An idler roller runs along the top of a pipe and keeps a small crawler pressed down onto its wheels. Please design the roller body.

It turns on two sealed ball bearings, 19 mm outside and 6 mm wide, whose outer faces are 22 mm apart. It sits in a fork 25 mm wide inside. When the arm is folded, the car's lid lies 19.5 mm from the roller's axis, and the roller must still turn. The fork's back comes within 21.8 mm of the axis.

The pipe's inside radius is 75 to 89 mm. The load is 17 N at about 80 rpm, in water and grit, over joints and small steps. Two per car make 400 a year.

At 17 N strength is no issue; size, grit and water are. A large roller climbs steps better, so I take 37 mm, which clears the folded lid by 1 mm while the nylon is dry. PA6 runs quietly, doesn't rust, and is turned from rod: at 400 a year a mould isn't worth while.

The running face is crowned on an arc of 51 mm radius. That is tighter than the smallest pipe's 75 mm, so the roller touches near its middle and not on its edges. The ends are rounded by 5 mm.

The body is 22 mm wide, flush with the bearings. Each seat is 6 mm deep and 18.9 mm across, so the nylon grips the 19 mm bearing by 0.1 mm. Between the seats a 17 mm bore leaves shoulders of about 1 mm, which set the bearings' depth. Wet nylon swells and the grip may let go, but the shoulders keep the roller captive between its bearings.

A long soak sets the limit on the diameter. Soaked through, PA6 grows by about 2.5%: that is 0.46 mm on the radius, and the seat, by then 19.37 mm, lets the roller sink another 0.19 mm on its bearings. Together they take 0.65 mm from the gap of 1 mm, which leaves about 0.35 mm. A roller of 38 mm would lose 0.67 mm from a gap of 0.5 mm, and rub on the folded lid.

One seat and half the crown are turned first; the rest follows in soft jaws.

The part in FreeCAD (millimetres):

```python
"""Roller."""

import math

import FreeCAD as App
import Part
from FreeCAD import Vector

LEAD_IN = 0.3
ROLLER_D, ROLLER_W, ROLLER_R, ROLLER_CROWN = 37, 22, 5, 0.6  # the diameter leaves soaked nylon room over the folded lid
ROLLER_BEARING_W = 6
ROLLER_SEAT, ROLLER_THROAT = 18.9, 17  # the nylon grips the bearings by 0.1

half, seat = ROLLER_W / 2, ROLLER_W / 2 - ROLLER_BEARING_W
r, rim, c = ROLLER_SEAT / 2, ROLLER_D / 2, LEAD_IN

# the crown is an arc about (crown_x, 0), the rounded corners are tangent to it and to the ends
sagitta = 2 * ROLLER_CROWN
crown_r = (half**2 + sagitta**2) / (2 * sagitta)
crown_x = rim - crown_r
corner_z = half - ROLLER_R
angle = math.asin(corner_z / (crown_r - ROLLER_R))
corner_x = crown_x + (crown_r - ROLLER_R) * math.cos(angle)
middle = (angle + math.pi / 2) / 2

tangent_x = crown_x + crown_r * math.cos(angle)
tangent_z = crown_r * math.sin(angle)
middle_x = corner_x + ROLLER_R * math.cos(middle)
middle_z = corner_z + ROLLER_R * math.sin(middle)

points = [(corner_x, half), (r + c, half), (r, half - c), (r, seat), (ROLLER_THROAT / 2, seat), (ROLLER_THROAT / 2, -seat),
          (r, -seat), (r, c - half), (r + c, -half), (corner_x, -half)]
bore = Part.makePolygon([Vector(x, 0, z) for x, z in points])
lower = Part.Arc(Vector(corner_x, 0, -half), Vector(middle_x, 0, -middle_z), Vector(tangent_x, 0, -tangent_z)).toShape()
crown = Part.Arc(Vector(tangent_x, 0, -tangent_z), Vector(rim, 0, 0), Vector(tangent_x, 0, tangent_z)).toShape()
upper = Part.Arc(Vector(tangent_x, 0, tangent_z), Vector(middle_x, 0, middle_z), Vector(corner_x, 0, half)).toShape()

profile = Part.Face(Part.Wire(bore.Edges + [lower, crown, upper]))
result = profile.revolve(Vector(0, 0, 0), Vector(0, 0, 1), 360)
Part.show(result)
```
